- What it does: holds the lower end of a steering pin's mounting under a garden cart, takes the front weight from the axle, and limits the steering to between 40 and 50 degrees each way.
- Datum: the pin's axis, at the face where the axle's upper bush flange (30 mm across) bears up against this piece.
- The pin is 20 mm in diameter and welded in.
- Above: a channel across the cart stands on this piece. Its flanges' outer faces are 50 mm ahead of and behind the axis, and are welded on.
- Bolt heads 55 mm to each side, 28 mm ahead and behind, must be reached from below.
- Turning beneath: the axle's 25 mm square cross tube, centred on the axis, from 4 to 29 mm below the datum.
- Loads: about 1080 N of weight (half of the 2000 N on the floor, and 80 N of the cart itself); 167 N m of turning against the stop, from a kerb knock on one wheel.
- Quantity: 30,000 a year.

One bent plate can do all three jobs. Its flat part takes the pin, the channel's feet and the bush flange. Its rear edge is bent down as a lip, which the turning cross tube meets.

The lip's front face is 56 mm behind the axis and the lip is 76 mm wide. The tube's side, 12.5 mm from the axis, then touches the lip's end at 45 degrees. The lip hangs 20 mm below the datum, so it overlaps the tube by 16 mm in height. Contact is 66 mm out along the tube, so 167 N m becomes 2.5 kN. The lip's hold at its end is to be tested.

The flat reaches 52 mm ahead and behind, 2 mm beyond the channel for a weld. With 38 mm to each side, it leaves the bolts open to a spanner.

It is 4 mm S235, made in a progressive die with a 4 mm inside bend radius and a 20.2 mm pin hole, then powder coated after welding.

The part in FreeCAD (millimetres):

```python
"""Pivot plate, drawn upside down: z points down and y to the rear. The brief's datum is on the pin's axis at z = 4."""

import FreeCAD as App
import Part
from FreeCAD import Vector

PLATE_T = 4
LIP_X, LIP_W, LIP_H = 56, 76, 24  # the pivot plate's rear edge is bent down, and stops the beam at full lock
KING_HOLE = 20.2


def edge_at(shape, point):
    return min(shape.Edges, key=lambda e: e.CenterOfMass.distanceToPoint(point))


profile = [
    Vector(-LIP_W / 2, y, z)
    for y, z in [
        (PLATE_T - LIP_X, 0),
        (LIP_X + PLATE_T, 0),
        (LIP_X + PLATE_T, LIP_H),
        (LIP_X, LIP_H),
        (LIP_X, PLATE_T),
        (PLATE_T - LIP_X, PLATE_T),
    ]
]
plate = Part.Face(Part.makePolygon(profile + profile[:1])).extrude(Vector(LIP_W, 0, 0))

# the bend
plate = plate.makeFillet(2 * PLATE_T, [edge_at(plate, Vector(0, LIP_X + PLATE_T, 0))])
plate = plate.makeFillet(PLATE_T, [edge_at(plate, Vector(0, LIP_X, PLATE_T))])

result = plate.cut(Part.makeCylinder(KING_HOLE / 2, PLATE_T + 2, Vector(0, 0, -1)))
Part.show(result)
```
